Please design the top of a welded server rack, 600 wide and 1,067 deep, with its upper face at 2,100 mm. 500 a year.

Positions are from the centre plane and from the rack's front. The frame below ends at 2,098. It has 30 mm square posts in the front corners, 25 mm ones in the rear corners, all 0.5 inside the sides, and cross beams at 0 to 35 and 195 to 230. Flat bars cross at 810 to 840 and 1,020 to 1,050. Side braces reach 297 from the centre.

Data cables drop in at the front through two bought grommets for 80 mm holes. At the rear, two openings must pass plugs of 100 mm; each gets a removable cover on M5 screws. The site's earth cable ends in a lug with two M5 holes, 16 apart. The roof must also stiffen the frame against sway.

A flat sheet would close the top but add little stiffness at its edges. This roof is punched from 2 mm DC01 and folded down, 35 mm at the sides and 50 mm at the back. The flanges stop short of the corner posts, where flat lands cap the posts and are welded to them. The front edge stays flat on its beam.

The two 80 mm holes lie 115 behind the front, between the cross beams. The rear openings are 115 mm square, centred 930 from the front and 190 to each side, which keeps them between the flat bars.

Sheet of 2 mm gives an M5 screw little thread. Collars drawn downward add 1.4 mm, and the upper face stays flat for covers and lug. Each rear opening has two of them, at opposite corners. The earth lug's pair is at the middle of the roof.

CAD program (OpenSCAD, mm):

```openscad
// Roof.

$fn = 96;

SIDES = [-1, 1];
WIDTH = 600;
DEPTH = 1067;
HEIGHT = 2100;
BAY = 539;
SIDE = BAY / 2;
FRAME_T = 2;
CEILING = HEIGHT - FRAME_T;
CORNER = 30;
REAR_CORNER = 25;
REAR_CORNER_X = SIDE + CORNER - REAR_CORNER / 2;
ROOF_SIDE = 35;
ROOF_BACK = 50;
CABLE_HOLE_D = 80;
CABLE_HOLES = [[-200, 115], [200, 115]];
HATCH = 115;
HATCH_R = 5;
HATCH_LAP = 18;
HATCHES = [[-190, 930], [190, 930]];
HATCH_HOLES = [for (s = SIDES) [1, 1] * s * (HATCH + HATCH_LAP) / 2];
HATCH_SCREWS = [for (p = HATCHES, h = HATCH_HOLES) p + h];
EARTH_SCREWS = [for (s = SIDES) [0, DEPTH / 2 + s * 8]];  // two-hole lug, on a patch that is masked from the powder
SCREW_HOLE_D = 5;
COLLAR = 1.4;  // height
TIE_L = 2 * REAR_CORNER_X - REAR_CORNER;

t = FRAME_T;
root = 2.5 * FRAME_T;
y0 = CORNER + 1;
y1 = DEPTH - REAR_CORNER - 1;
back = TIE_L / 2 - 1;
screws = concat(HATCH_SCREWS, EARTH_SCREWS);

function arc(c, r, from, to, n = 24) =
    [for (i = [0 : n]) let (a = from + (to - from) * i / n) c + r * [cos(a), sin(a)]];

module sheet() {
    translate([0, 0, CEILING])
        linear_extrude(t)
            difference() {
                translate([-WIDTH / 2, 0]) square([WIDTH, DEPTH]);

                // reliefs beside the lands that cap the corner posts
                for (s = SIDES)
                    translate([s * WIDTH / 2, (y0 + y1) / 2])
                        square([2 * root, y1 - y0], center = true);
                translate([0, DEPTH])
                    square([2 * back, 2 * root], center = true);
            }
}

// folded sheet, bent at t inside
module side_flanges() {
    x = WIDTH / 2;
    bend_x = x - 2 * t;
    bend_z = HEIGHT - 2 * t;
    translate([0, y1 - 5, 0])
        rotate([90, 0, 0])
            linear_extrude(y1 - y0 - 10)
                polygon(concat(
                    [[-x, HEIGHT - ROOF_SIDE]],
                    arc([-bend_x, bend_z], 2 * t, 180, 90),
                    arc([bend_x, bend_z], 2 * t, 90, 0),
                    [[x, HEIGHT - ROOF_SIDE], [x - t, HEIGHT - ROOF_SIDE]],
                    arc([bend_x, bend_z], t, 0, 90),
                    arc([-bend_x, bend_z], t, 90, 180),
                    [[t - x, HEIGHT - ROOF_SIDE]]
                ));
}

module back_flange() {
    bend = [DEPTH - 2 * t, HEIGHT - 2 * t];
    translate([5 - back, 0, 0])
        rotate([90, 0, 90])
            linear_extrude(2 * (back - 5))
                polygon(concat(
                    [[DEPTH - 2 * root, HEIGHT]],
                    arc(bend, 2 * t, 90, 0),
                    [[DEPTH, HEIGHT - ROOF_BACK], [DEPTH - t, HEIGHT - ROOF_BACK]],
                    arc(bend, t, 0, 90),
                    [[DEPTH - 2 * root, CEILING]]
                ));
}

module cable_holes() {
    for (p = CABLE_HOLES)
        translate([p.x, p.y, CEILING - 2])
            cylinder(d = CABLE_HOLE_D, h = 3 * t);
}

module hatches() {
    for (p = HATCHES)
        translate([p.x, p.y, CEILING - 2])
            linear_extrude(3 * t)
                offset(r = HATCH_R)
                    square(HATCH - 2 * HATCH_R, center = true);
}

// drawn collars that stand on the ceiling
module collars() {
    for (p = screws)
        translate([p.x, p.y, CEILING - COLLAR])
            cylinder(d = SCREW_HOLE_D + t, h = COLLAR + t / 2);
}

module screw_holes() {
    for (p = screws)
        translate([p.x, p.y, CEILING - 4])
            cylinder(d = SCREW_HOLE_D, h = 8);
}

difference() {
    union() {
        sheet();
        side_flanges();
        back_flange();
        collars();
    }
    cable_holes();
    hatches();
    screw_holes();
}
```
